A small optical encoder rides on the end of a motor's shaft. Its body holds bearings, lamp and circuit board in line. Distances run from its front face to the rear.

- Two bearings 15 x 24 x 5, glued in, with a preload washer 1 high between their outer rings. The front one starts at 1.5. During assembly a 17.8 mm sleeve must reach its inner ring from the front.
- Spindle flange, 26 across, from 13.5; glass disc, 39 across, from 15.5 to 16.5.
- Board, 56 across, at 18: three M2.5 screws on a 49 circle at 90°, 210° and 330°, reaching 4.4 in. At 270° on that circle are two lamp pads, 1.4 wide and 2 apart, which must not touch metal.
- Lamp: can 4.7, flange 5.4 x 0.5, at radius 17.5 and 270°, flange from 7 to 7.5; its wires leave forward.
- A spring leaf on the front, held by M3 screws 16 to each side, reaching 4.75 in. Its legs must flex.
- 3,000 rpm, up to 96 °C. Room 80 across.
- 12,000 a year.

The disc runs true only if both bearings share one straight bore, so I turn the body from 6061-T6 bar, with seat and outside in one chucking.

The seat is 24.03, which leaves a film of glue, and 11 deep for two bearings and the washer. A lip with a 21 bore stops the front outer ring and lets the sleeve through to the inner one. Behind the seat, a room of 42 clears the disc by 1.5 all round.

The outside is 56, to match the board. The M2.5 threads then have 2.25 of metal on each side.

The lamp enters from the front, and its flange stops on a step at 7.5, which sets its distance from the disc. Its wires return through a 5 mm hole under the pads, which stay 0.8 from the metal.

The spring leaf touches only a boss 38 across; outside that, the front is cut back by 1 so that the legs can move. Its M3 threads stay blind.

The model, in build123d:

```python
"""Encoder body."""

from math import cos, radians, sin, tan
from build123d import *

DRAFT_IN = 3
LEAD_IN = 0.5
PITCH = {2.5: 0.45, 3: 0.5, 4: 0.7, 5: 0.8, 8: 1.25, 12: 1.75}
TAP_DRILL = {2.5: 2.05, 3: 2.5, 4: 3.3, 5: 4.2, 8: 6.8, 12: 10.2}
ENCODER_BEARING = (15, 24, 5)  # 6802 with C3 clearance: bore, outside, width
ENCODER_D, ENCODER_L, ENCODER_ROOM_D, ENCODER_FLOOR = 56, 18, 42, 12.5
ENCODER_LIP_D, ENCODER_LIP, BOND_GAP = 21, 1.5, 0.03
ENCODER_BOSS = (38, 1)  # the tether lies on this alone, so that its legs can flex
TRACK_R, LED_AT, LED_SEAT, LED_HOLE = 17.5, 7, 5.6, 4.8
LED_FLANGE = (5.4, 0.5)
BOARD_CIRCLE = 49
BOARD_THREAD = 5.5
WIRE_WAY = 5
TETHER_INNER = 16
TETHER_THREAD = 5.6


def on_circle(d, count, start=0):
    """Points evenly spaced on a pitch circle."""
    return [(d / 2 * cos(a), d / 2 * sin(a)) for a in (radians(start + 360 * k / count) for k in range(count))]


def lean(height, angle=DRAFT_IN):
    """How far a drafted wall leans over its height."""
    return height * tan(radians(angle))


BOARD_SCREWS = on_circle(BOARD_CIRCLE, 3, 90)
TETHER_SCREWS = on_circle(2 * TETHER_INNER, 2)


def facing_front(z):
    return Location((0, 0, z), (180, 0, 0))


def half_section(*points):
    """A closed outline of (radius, z) points, to be revolved about Z."""
    with BuildSketch(Plane.XZ) as section:
        with BuildLine():
            Polyline(*points, close=True)
        make_face()
    return section.sketch


def drill_depth(size, thread):
    return thread + 3 * PITCH[size]


def tapped_hole(size, thread):
    """The room of a blind tapped hole, from z = 0 down, with the drill's point."""
    core, depth = TAP_DRILL[size] / 2, drill_depth(size, thread)
    with BuildPart() as hole:
        revolve(half_section((0, 0), (size / 2, 0), (size / 2, -thread), (core, -thread), (core, -depth), (0, -depth - lean(core, 20))), Axis.Z)
    return hole.part


def encoder_bore():
    """The inside of the encoder body as (radius, z), from the rear: the disc's room, then the bearings' seat."""
    room, seat = ENCODER_ROOM_D / 2, (ENCODER_BEARING[1] + BOND_GAP) / 2
    return [(room + 0.3, ENCODER_L), (room, ENCODER_L - 0.3), (room, ENCODER_FLOOR), (seat + LEAD_IN, ENCODER_FLOOR), (seat, ENCODER_FLOOR - LEAD_IN),
            (seat, ENCODER_LIP), (ENCODER_LIP_D / 2, ENCODER_LIP), (ENCODER_LIP_D / 2, 0)]


def encoder_front():
    """The front of the encoder body as (radius, z): the tether's boss, and the relief round it."""
    (boss, relief), outside = ENCODER_BOSS, ENCODER_D / 2
    return [(boss / 2, 0), (boss / 2, relief), (outside - LEAD_IN, relief), (outside, relief + LEAD_IN)]


outside = ENCODER_D / 2
with BuildPart() as body:
    revolve(half_section(*encoder_bore(), *encoder_front(), (outside, ENCODER_L - LEAD_IN), (outside - LEAD_IN, ENCODER_L)), Axis.Z)
    with Locations([(x, y, ENCODER_L) for x, y in BOARD_SCREWS]):
        add(tapped_hole(2.5, BOARD_THREAD), mode=Mode.SUBTRACT)
    with Locations([Pos(at) * facing_front(0) for at in TETHER_SCREWS]):
        add(tapped_hole(3, TETHER_THREAD), mode=Mode.SUBTRACT)
    # the LED's seat, and the way for its wires
    with Locations(Pos(0, -TRACK_R) * facing_front(0)):
        CounterBoreHole(LED_HOLE / 2, LED_SEAT / 2, LED_AT + LED_FLANGE[1])
    with Locations((0, -BOARD_CIRCLE / 2)):
        Hole(WIRE_WAY / 2)

result = body.part
```
